The rotor of a six-pole servo motor has two packs of 84 sheets, 0.5 thick, on one shaft. The magnets of one pack must stand 10° from those of the other, to cancel cogging. 336,000 sheets are needed a year, and a second set of tools isn't wanted.

Datum: centre, angles from +x.
- Shaft seat 25.05 across; the sheets must grip it
- Two keyways in the shaft at 0° and 180°, 6 wide, their floors 10.3 from the axis
- Six magnets a pack, glued on: inside diameter 44.1, 3 thick, 53° wide, evenly spaced
- Magnets must be located without a jig
- Fast starts and stops, so low inertia helps; 12 Nm peak

One sheet can do both packs if its poles are off-centre. I set them 5° from the tabs. Turned over, the same sheet has them at −5°, which makes the 10°.

It is stamped from M400-50A in a progressive die. The 25 bore is 0.05 under the shaft's seat, and the die must hold it within ±0.03 so that every pack grips. Two tabs, 5.9 wide and 1.8 high, enter the keyways with 0.4 to spare at the floor. Being opposite, they keep the sheet in balance.

The disc is 44 across, which leaves 0.05 for glue. Between magnets 7° remain, or 2.7 mm at the rim, so ribs 2.4 wide and 1 high space them. Six 4 mm holes on a 35 circle take away 7% of the iron. They lie under the middle of each pole.

The model, in build123d:

```python
"""Rotor lamination."""

import math
from build123d import *

SHEET_T = 0.5
SLOTS = 18
POLES = 6
COIL_SPAN = 360 / POLES
PACKS = 2
CORE_D = 44
CORE_BORE = 25
TAB_W, TAB_H, TAB_PLAY = 6, 1.8, 0.1  # two tabs and two keyways, opposite each other for balance
MAGNET_RIB_W, MAGNET_RIB_H = 2.4, 1  # ribs that space the magnets
CORE_HOLE_CIRCLE, CORE_HOLE_D = 35, 4  # under the poles, against inertia
SKEW = 360 / SLOTS / PACKS


def polar(radius, degrees):
    return radius * math.cos(math.radians(degrees)), radius * math.sin(math.radians(degrees))


def ring_of(diameter, count, start=0):
    return [polar(diameter / 2, start + k * 360 / count) for k in range(count)]


CORE_HOLES = ring_of(CORE_HOLE_CIRCLE, POLES, SKEW / 2)

with BuildPart() as lamination:
    with BuildSketch():
        Circle(CORE_D / 2)
        with PolarLocations(CORE_D / 2, POLES, (SKEW + COIL_SPAN) / 2):
            RectangleRounded(2 * MAGNET_RIB_H, MAGNET_RIB_W, 0.3)
        Circle(CORE_BORE / 2, mode=Mode.SUBTRACT)
        with PolarLocations(CORE_BORE / 2, 2):
            RectangleRounded(2 * TAB_H, TAB_W - TAB_PLAY, 0.3)
        with Locations(*CORE_HOLES):
            Circle(CORE_HOLE_D / 2, mode=Mode.SUBTRACT)
    extrude(amount=SHEET_T)

result = lamination.part
```
